- Visible front of a small drawer in a 1:12 Queen Anne desk, and the drawer's inward stop. Bare wood for staining; 10,000 a year.
- Datum: centre of the opening's lower edge, on the case's front face.
- Opening: 14.5 wide, 11 high. The desk's top overhangs it at z = 12.5 and reaches 2.5 forward.
- The next drawer's front begins 9 mm from the centre line.
- The drawer box butts against the rear face. Inside it is 11 wide and 9 high, from z = 1.5 to 10.5.
- Handle: a bought brass pull with two pins 0.95 in diameter, 8.5 apart, reaching 3.2 behind the visible face. Its backplate is 11.4 wide. The pins must not stick out inside the drawer.
- The handle takes a 5 N tug.

A lipped front stops the drawer and hides its play. It measures 16 x 15.8, nearly square, and overlaps the opening by 0.75 at each side, 0.5 above and 4.3 below. That leaves 1 mm to the neighbouring front and 1 mm under the top.

The piece is spruce, sawn and routed. It is 2.5 thick, so it ends level with the top's front edge. Pins reaching 3.2 would poke through that, but a spigot of 11 x 9 adds 1.5 behind, so they end 0.8 short of its rear face. The same spigot fits inside the box: its two ends and lower edge give 43.5 mm² of glue, or about 0.1 MPa at 5 N.

The two holes are 1 mm in diameter, 8.4 below the upper edge, and run right through. The edge has a 1 mm rounding and a 0.4 bevel, leaving a flat 13.2 wide for the backplate.

CAD program (OpenSCAD, mm):

```openscad
// Side drawer front, face up: +Y is up on the desk and +Z points out of it.
//
// The origin is the middle of the upper edge, on the lip's rear face: 11.5 above the brief's datum.

$fn = 96;

CASE_W = 89;
SIDE_T = 6;
THIN = 1.5;
SPAN = CASE_W - 2 * SIDE_T;
RAIL = 1.5;
WIDE_W = 36;
DEEP_H = 11;
DEEP_W = (SPAN - WIDE_W) / 2 - SIDE_T;
DEEP_FRONT = [16, 15.8];
// a front's edge: a bevel, then a rounded lip; its gap under the top
BEVEL = 0.4;
LIP_R = 1;
FRONT_GAP = 1;
FRONT_T = 2.5;
PLAY = 0.5;
SPIGOT = 1.5;
DEEP_IN = [DEEP_W - PLAY - 2 * THIN, DEEP_H - PLAY - THIN];
BOX_DROP = RAIL + PLAY - FRONT_GAP; // from a front's upper edge down to its box
PULL_PITCH = 8.5;
DEEP_PULL = 8.4;
PIN_HOLE = 1;
size = DEEP_FRONT;
inside = DEEP_IN;
pull = DEEP_PULL;
eps = 0.01;

// Cross-section of a front of width w: rounded lip, then the bevelled face
module front_profile(w) {
    x = w / 2 - LIP_R;
    z = FRONT_T - BEVEL - LIP_R;
    step = 360 / $fn;
    right = concat(
        [[w / 2, 0]],
        [for (a = [0 : step : 90]) [x + LIP_R * cos(a), z + LIP_R * sin(a)]],
        [[x - BEVEL, FRONT_T]]
    );
    left = [for (i = [len(right) - 1 : -1 : 0]) [-right[i][0], right[i][1]]];
    polygon(concat(right, left));
}

// The two crossed sections meet in mitred corners
module front() {
    translate([0, -size[1] / 2, 0])
        intersection() {
            rotate([90, 0, 0])
                linear_extrude(size[1] + 2, center = true)
                    front_profile(size[0]);
            rotate([90, 0, 90])
                linear_extrude(size[0] + 2, center = true)
                    front_profile(size[1]);
        }
}

module spigot() {
    translate([-inside[0] / 2, -BOX_DROP - inside[1], -SPIGOT])
        cube([inside[0], inside[1], SPIGOT + eps]);
}

difference() {
    union() {
        front();
        spigot();
    }
    for (x = [-PULL_PITCH / 2, PULL_PITCH / 2])
        translate([x, -pull, -SPIGOT - eps])
            cylinder(d = PIN_HOLE, h = SPIGOT + FRONT_T + 2 * eps);
}
```
